One small stop is wanted for two places in an indoor robot, so that the store keeps a single part.

Place A, four per robot:
- It stands on a block, round an upright 12 mm steel rod.
- A sliding bush, 21 mm outside, rests 33 mm above the block and must be stopped after dropping 11 mm.
- About 30 N each when the robot is lifted.

Place B, two per robot:
- It sits round an upright 12 mm pillar, directly under a plate.
- A swinging steel arm, 4 mm thick with its top 7 mm below the plate, must stop with its edge 9 mm from the pillar's axis.
- 53 N, at every end of a door's travel.

It must stay put at B with nothing beneath it, and go on without tools. 9,000 a year.

Both places want a soft ring on a 12 mm bar, so a plain sleeve of natural rubber serves both.

- Length 22 mm: the 33 mm under the bush less its 11 mm of drop. At the pillar the same length reaches from the plate past the arm, which lies 7 to 11 mm below it.
- Outside diameter 18 mm: this puts the surface 9 mm from the pillar's axis, where the arm must stop.
- Bore 11.6 mm: it is stretched 0.4 mm over the bar and grips, so it hangs under the plate without a collar or glue.
- The end face has π/4 × (18² − 11.6²) = 149 mm², so 30 N presses with only 0.2 MPa.

With one constant section it can be sawn from rubber tube, and needs no mould.

CAD program (CadQuery, mm):

```python
"""Buffer."""

import cadquery as cq

CLEARANCE = 25
PLATE_T = 6
PLATE_TOP = CLEARANCE + PLATE_T
BLOCK_H = 12
CARRIER_Z = 76
DROOP = 11
BUFFER_D = 18
BUFFER_BORE = 11.6
BUFFER_L = CARRIER_Z - DROOP - PLATE_TOP - BLOCK_H
outer = BUFFER_D
bore = BUFFER_BORE
length = BUFFER_L

result = (
    cq.Workplane("XY")
    .circle(outer / 2)
    .circle(bore / 2)
    .extrude(length)
)
```
